A thin encoder disc has to run true on a robot joint's motor shaft, and this hub carries it. The shaft is 30.012 mm in diameter and ends 17 mm above the housing's deck. A circlip on it reaches up to 13 mm, and its lugs to a radius of 19.3 mm.

The disc is 44 mm across and 0.6 mm thick, with a bore of 34.06 mm. Its underside belongs 16 mm above the deck, and it is read from above near its rim. Another ring turns at a different speed from 18.1 mm upward, and a fixed solenoid stands 22.5 mm from the axis. The shaft runs at up to 2,020 rpm and gets warm, perhaps 60 °C above the shop. Make 6,000 a year.

Only 3 mm lie between circlip and disc, so the hub is a short ring that finds its height by itself: it is pressed on until it meets the circlip.

It is turned from 7075 bar. The bore of 29.96 mm is 0.052 mm tight. Warmed by 60 °C, aluminium grows about 0.02 mm more than steel over 30 mm, so 0.03 mm of grip remains. Stretching the ring gives at most 70,000 × 0.052 / 30 = 121 MPa, which this alloy bears easily.

A flange of 41 mm, 3 mm thick, supports the glued disc almost to its rim and stays 2 mm clear of the solenoid. A 34 mm register, 1 mm high, centres the disc within 0.03 mm. It ends flush with the shaft, 1.1 mm below the other ring.

The part in build123d (millimetres):

```python
"""Large encoder hub. Pressed on as far as the brake's circlip; it carries the motor encoder's disc"""

from dataclasses import dataclass
from math import ceil
from build123d import *

LEAD_IN = 0.4
PRESS = 0.04
FLANGE_LIP = 2.2
BEARING_WIDTH, SEAL_WIDTH, PLATE, DECK = 7, 4, 5, 7
PLATE_RIM, PLATE_STEP = 3, (0.3, 0.8)  # the bearing plate's clamped rim, and the taper from the gear's seat into its tight one
SEAM_GAP = 0.2
TUBE_COLLAR = (1.2, 1)  # the square stop of a cable tube: proud, high
SEAL_SEAT = {18: 26, 20: 28, 22: 30, 25: 33, 26: 34, 30: 37}  # narrow shaft seals, series G: shaft and seat
STAR_Z = 6.5
DISC_Z = 16
MAGNET_Z = 18.6
STAR_THICK = 2
FRICTION_WASHER = 0.5
BEARING_SHIM = 1
SLIP_SPRING = 2
SHIM = 0.5
CIRCLIP_Z = STAR_Z + STAR_THICK + FRICTION_WASHER + SLIP_SPRING + SHIM
PIN_HEAD = 9
SOLENOID_R = 6.5
MAGNET_HIGH = 4


@dataclass(frozen=True)
class Skin:
    """The outside of a T-shaped housing and of its cap."""
    r: float
    port_r: float
    port: float  # axis to the port's rim
    mouth: float  # height of the output end
    blend: float
    wall: float
    rim: tuple  # the cap's rim: height on the axis, slope
    top: tuple  # the cap's top: height on the axis, slope
    lean: float  # of the cap's tall side
    rounds: tuple  # of the cap's edge: tall side, short side
    screw_r: float = 0
    screw_angles: tuple = ()
    screw_sink: float = 0


@dataclass(frozen=True)
class Coupling:
    """A keyhole connection: ten hexagon screws in a port, a flange that twists under their heads, and a screw that locks it there"""
    thread: int
    bolt_r: float
    thread_depth: float
    pilot_r: float
    recess: float
    bore_r: float
    neck_r: float
    twist: float
    align_r: float  # seat of the alignment screw's head
    align_length: float
    align_angle: float = 0
    cored: bool = False  # the bore stays as cast, because the gear lies close behind it

    spigot_r = property(lambda c: c.bore_r - (3 if c.cored else 0.2))


@dataclass(frozen=True)
class Deck:
    """The layout of brake, encoders and board under a cap"""
    post_r: float
    board_r: float
    hole_r: float
    magnet_r: float
    motor_plug_r: float

    pin_r = property(lambda d: d.post_r - 2)
    star_r = property(lambda d: d.pin_r - PIN_HEAD / 2 + 1.8)
    disc_r = property(lambda d: d.pin_r - SOLENOID_R - 0.5)
    rim_plug_r = property(lambda d: d.board_r - 4.5)


@dataclass(frozen=True)
class Circlip:
    """DIN 471, over a DIN 988 shim ring"""
    groove_r: float
    thick: float
    back: float
    lug: float
    gap: float
    shim_r: float

    slot = property(lambda c: c.thick + 0.1)


@dataclass(frozen=True)
class Size:
    """One of the three sizes of joint module."""
    name: str
    skin: Skin
    coupling: Coupling
    layout: Deck
    clip: Circlip
    out: float  # origin to the rim that the output flange mates with
    slide_r: float  # inside the slide ring
    ring_r: float  # between slide ring and flat ring
    ring_thick: float
    gear: int  # frame size: pitch circle in tenths of an inch
    gear_r: float
    gear_length: float
    gear_grip: float  # brim and outer bearing ring
    roller_r: float
    roller: float
    gear_thread: int
    gear_bolt_r: float
    output_bolt_r: float
    face_seal_r: float  # inside the O-ring between the gear's output ring and the flange
    web: float  # of the output flange
    seat: float  # height of the gear's seat on the bearing plate
    seat_thick: float
    stator_r: float
    gap_r: float
    rotor_bore_r: float
    stack: float
    overhang: float  # end windings
    lead_r: float
    journal_r: float
    bearing_r: float
    nose_r: float  # under the wave generator
    shaft_bore_r: float
    tube_r: float
    tube_bore_r: float

    gear_face = property(lambda s: s.seat - s.gear_length)
    hub = property(lambda s: s.out + s.gear_face)  # height of the output flange above the mating rim
    ring_width = property(lambda s: s.out + s.skin.mouth - FLANGE_LIP - SEAM_GAP)
    stack_low = property(lambda s: s.seat + PLATE + 1.5 + s.overhang)
    stack_top = property(lambda s: s.stack_low + s.stack)
    deck = property(lambda s: s.stack_top + s.overhang + 3 + DECK)
    barrel_r = property(lambda s: s.stator_r + s.skin.wall)
    ledge = property(lambda s: s.seat + PLATE_RIM)  # of the housing, on which the bearing plate lies
    floor = property(lambda s: s.ledge + s.seat_thick)
    plate_r = property(lambda s: s.gear_r - PLATE_STEP[0])
    plate_hub_r = property(lambda s: s.bearing_r + 3)
    brim_r = property(lambda s: s.roller_r + 0.3)
    o_ring_r = property(lambda s: ceil(s.roller_r + 2))
    gear_pilot_r = property(lambda s: s.o_ring_r - 1.5)
    track_r = property(lambda s: ceil(s.nose_r) - 1)  # under the output seal's lip
    front_bearing = property(lambda s: s.seat + PLATE - BEARING_WIDTH)
    rear_bearing = property(lambda s: s.deck - 2 - BEARING_SHIM - BEARING_WIDTH)
    groove_top = property(lambda s: s.deck + CIRCLIP_Z + s.clip.thick)
    motor_seal_r = property(lambda s: SEAL_SEAT[2 * s.journal_r] / 2)
    output_seal_r = property(lambda s: SEAL_SEAT[2 * s.track_r] / 2)
    tube_low = property(lambda s: s.gear_face - s.web - 4)
    tube_stop = property(lambda s: s.gear_face + 1 - SEAL_WIDTH - TUBE_COLLAR[1])
    magnet_seat_r = property(lambda s: s.tube_r - 0.3)
    tube_top = property(lambda s: s.deck + MAGNET_Z + MAGNET_HIGH)


ARM_DECK = Deck(post_r=31, board_r=44, hole_r=11.5, magnet_r=17, motor_plug_r=31.5)
LARGE = Size(
    "Large",
    Skin(r=75, port_r=74.5, port=86.7, mouth=-80.5, blend=9, wall=5, rim=(51, 18.5), top=(81, 6), lean=3.5, rounds=(15, 9),
         screw_r=65, screw_angles=(30, 90, 150, 210, 270, 330), screw_sink=5.5),
    Coupling(thread=6, bolt_r=64.5, thread_depth=13, pilot_r=72, recess=5, bore_r=57, neck_r=55, twist=9, align_r=74.2, align_length=20),
    ARM_DECK, Circlip(groove_r=14.3, thick=1.5, back=3.5, lug=5, gap=4.2, shim_r=21),
    out=89.3, slide_r=71.4, ring_r=72.9, ring_thick=3,
    gear=32, gear_r=71, gear_length=42, gear_grip=26, roller_r=55.5, roller=7, gear_thread=5, gear_bolt_r=66, output_bolt_r=50,
    face_seal_r=42, web=10, seat=-40, seat_thick=10,
    stator_r=50, gap_r=32, rotor_bore_r=22, stack=30, overhang=6, lead_r=38,
    journal_r=15, bearing_r=21, nose_r=14, shaft_bore_r=11.5, tube_r=10.8, tube_bore_r=9)


def half_section(*corners):
    """The outline of a turned piece through (r, z) corners; a third number chamfers that corner."""
    points = []
    for before, corner, after in zip(corners[-1:] + corners[:-1], corners, corners[1:] + corners[:1]):
        here = Vector(corner[:2])
        points += [here + (Vector(p[:2]) - here).normalized() * corner[2] for p in (before, after)] if corner[2:] else [here]
    with BuildSketch(Plane.XZ) as outline:
        Polygon(*points, align=None)
    return outline.sketch


s = LARGE

r, low = s.journal_r - PRESS / 2, s.groove_top - s.deck
with BuildPart() as hub:
    revolve(half_section((r, low, LEAD_IN), (s.journal_r + 5.5, low), (s.journal_r + 5.5, DISC_Z, LEAD_IN), (s.journal_r + 2, DISC_Z),
                         (s.journal_r + 2, DISC_Z + 1, 0.3), (r, DISC_Z + 1)), Axis.Z)

result = hub.part
```
